Across a ship's draw-out circuit breaker runs a shaft that turns through 47° and moves both sides of the breaker together in its cradle; 1,000 are needed a year. Measured from the breaker's middle, it runs in two bushes of 20 mm bore at 144.5 to 156.5 mm on either side, with the cradle's rails at 157.5 mm, and carries levers with 20 mm bores: a crank at 134.7 to 144.2 mm on each side, a fork at 91.8 to 101.3 mm and an interlock arm at 34.4 to 40.8 mm on the right. A nut at the right drives the fork and the right crank with 2.5 kN, 50 mm below the axis, and in a short circuit each crank's pin takes up to 3 kN at 74 mm above it.

The drive sits at the right, so everything that the left crank takes has to come through the shaft as torsion. In a short circuit that is 3 kN × 74 mm = 222 N m, which gives 141 MPa in a 20 mm bar. Beside the fork, its push of about 4 kN adds 4,000 × 54 × 247 / 301 / 785 mm³ = 226 MPa of bending. Together they make some 330 MPa, so S355, which yields at 345 MPa in this thickness, allows no thinner bar.

The shaft is a plain bar without steps, so all levers slide on from the ends and are welded where they belong. It is sawn to 312 mm and ground centreless to 19.94 mm, which runs in the bushes with 0.06 mm of play. The ends stop 1.5 mm short of the rails. Shaft and levers are zinc-plated together, with the journals masked.

The model, in build123d:

```python
"""Racking shaft."""

from build123d import *

FRAME_T = 3.04
RUN = 0.06
RELIEF_R = 0.5
SIDE_X = 151
SIDE_OUT = SIDE_X + FRAME_T
RACK_D = 20
CUT = Mode.SUBTRACT


def outline(*corners):
    """A polygon; a corner's third number is its radius."""
    points = [c[:2] for c in corners]
    if sum(a[0] * b[1] - a[1] * b[0] for a, b in zip(points, points[1:] + points[:1])) < 0:
        points.reverse()
    with BuildSketch() as s:
        Polygon(*points, align=None)
        for c in corners:
            if len(c) > 2 and c[2]:
                fillet(s.vertices().sort_by_distance((*c[:2], 0))[0], c[2])
    return s.sketch


def circles(d, *centres):
    with BuildSketch() as s:
        with Locations(*(centres or [(0, 0)])):
            Circle(d / 2)
    return s.sketch


def spindle(start, *steps, bore=0, lead=0.4):
    """Revolves steps of (diameter, length) about Z, with a lead-in at both ends."""
    z, points = start, []
    for d, length in steps:
        points += [(d / 2, z), (d / 2, z + length)]
        z += length
    first, last = points[0][0], points[-1][0]
    if lead:
        points = [(first - lead, start), (first, start + lead), *points[1:-1], (last, z - lead), (last - lead, z)]
    revolve(Plane.XZ * outline((bore / 2, start), *points, (bore / 2, z)), Axis.Z)


def turned(start, *steps, bore=0, lead=0.4, reliefs=()):
    """reliefs: diameter and place of round undercuts, into which the grinding wheel runs out at a shoulder."""
    with BuildPart() as p:
        spindle(start, *steps, bore=bore, lead=lead)
        for d, z in reliefs:
            revolve(Plane.XZ * circles(2 * RELIEF_R, (d / 2, z)), Axis.Z, mode=CUT)
    return p.part


result = turned(-SIDE_OUT - 2, (RACK_D - RUN, 2 * SIDE_OUT + 4), lead=0)
```
